Two swinging arms carry 300 mm silicon wafers to and from a grinding chuck, holding them from above by vacuum. This part is the face that touches the wafer.

- Wafers arrive 0.775 mm thick and leave 0.1 mm thick, limp as paper. They must not be dimpled or scratched.
- The holder has a recess of 270.2 mm diameter, 4 mm deep, with a solid rim out to 290 mm. Face and rim must be level. The recess opens downward, and the part is glued into it.
- In the floor of the recess are vacuum grooves about 3 mm wide: rings of 56, 124, 188 and 250 mm diameter, joined by a cross.
- Vacuum is 80 kPa below atmosphere and must act over the whole face.
- The pad is laid on the wafer with 40 N.
- It works wet, with pure water and silicon slurry.
- Two to a machine, 60 a year.

A wafer of 0.1 mm sinks into any hole or groove that is wide compared with its thickness. Drilled holes are out, so the whole plate is porous: alumina, pressed and fired with pores of 10 to 25 µm, at most a quarter of the wafer's thickness. Alumina is also hard enough for slurry.

The plate is a plain disc of 270 mm, with 0.1 mm of play all round in its recess for the glue, without which it would drop out when the vacuum is off. Air moves sideways through the pores, so the face needs no grooves of its own: the lands under the plate are about 30 mm wide, and no point over them is more than 16 mm from a groove.

At full vacuum the wafer is held with 57,260 mm² × 0.08 MPa = 4.6 kN. The lands carry that, and the plate bridges only about 3 mm at a groove. It is 4 mm thick and ground on both faces, to lie level with the solid rim, on which the wafer seals.

The part in FreeCAD (millimetres):

```python
"""Pad plate."""

import FreeCAD as App
import Part
from FreeCAD import Vector

PAD_POROUS = 270
PAD_POROUS_T = 4

result = Part.makeCylinder(PAD_POROUS / 2, PAD_POROUS_T)
Part.show(result)
```
